Design the free piston of an air hammer that must deliver 4.5 J a blow at 6.3 bar, over 40 times a second. Count on a little under half of the air's work reaching the chisel.

It runs in a hardened 19 mm bore, sealed only by its fit and oil. Distances run back from the start of a conical stop in the barrel, which widens from a 13 mm throat by 1 mm of diameter for every 0.3 mm of length. The chisel's end stands 2 mm ahead of that point, inside the throat. The flat face of the valve lies at 115 mm.

Exhaust ports, 6 mm in diameter, are centred at 39 and 59 mm. At the moment of the blow the front pair must be covered and the rear pair fully open. If no chisel is there, the piston must stop on the cone. 20,000 a year.

The striking end needs a hard skin and the body must not crack, so the piston is 16MnCr5, case hardened 1 mm deep to 58 HRC over a tough core, and ground.

Its diameter is 18.97 mm, which leaves 0.03 mm in the bore. There are no grooves to start cracks. The length of 55 mm follows from the ports: when the tip meets the chisel, the tail is at 53 mm. The rear ports begin at 56 mm and are open, while the front ports are covered.

That leaves 62 mm of travel to the chisel. After 53 mm the tail starts to uncover the rear ports and the air escapes, so count on no more than 179 N × 53 mm = 9.5 J from the air, enough if 47% arrives. The piston weighs about 112 g, so 4.5 J means 9 m/s.

An 11 mm striker passes the 13 mm throat with room to spare. Its root has a 2 mm radius, because the blow's stress gathers there. The shoulder behind has the barrel's own cone, so an idle blow lands on a face and not on an edge.

CAD program (CadQuery, mm):

```python
"""Piston, with z running back from its striking tip, not from the barrel's cone. Its shoulder has the cone of the barrel's, which stops it when no chisel does."""

import cadquery as cq

THROAT_D = 13
CYLINDER_D = 19
PISTON_D, PISTON_L, STRIKER_D, STRIKER_L, STRIKER_R, PISTON_LAND_D, PISTON_CONE_L = CYLINDER_D - 0.03, 55, 11, 6, 2, 17.5, 2
POINT = 0.3  # length of a drill's point, in diameters


def section(*corners):
    """Half section of a round piece, from (diameter, z) corners."""
    return cq.Workplane("XZ").polyline([(d / 2, z) for d, z in corners]).close()


root, land = (STRIKER_L + POINT * (d - THROAT_D) for d in (STRIKER_D, PISTON_LAND_D))
result = (
    section(
        (0, 0), (STRIKER_D - 1.6, 0), (STRIKER_D, 0.8), (STRIKER_D, root), (PISTON_LAND_D, land),
        (PISTON_D, land + PISTON_CONE_L), (PISTON_D, PISTON_L - 1), (PISTON_D - 2, PISTON_L), (0, PISTON_L))
    .revolve(360, (0, 0, 0), (0, 1, 0))
    .edges("%CIRCLE")
    .edges(cq.selectors.NearestToPointSelector((0, 0, root)))
    .fillet(STRIKER_R)
)
```
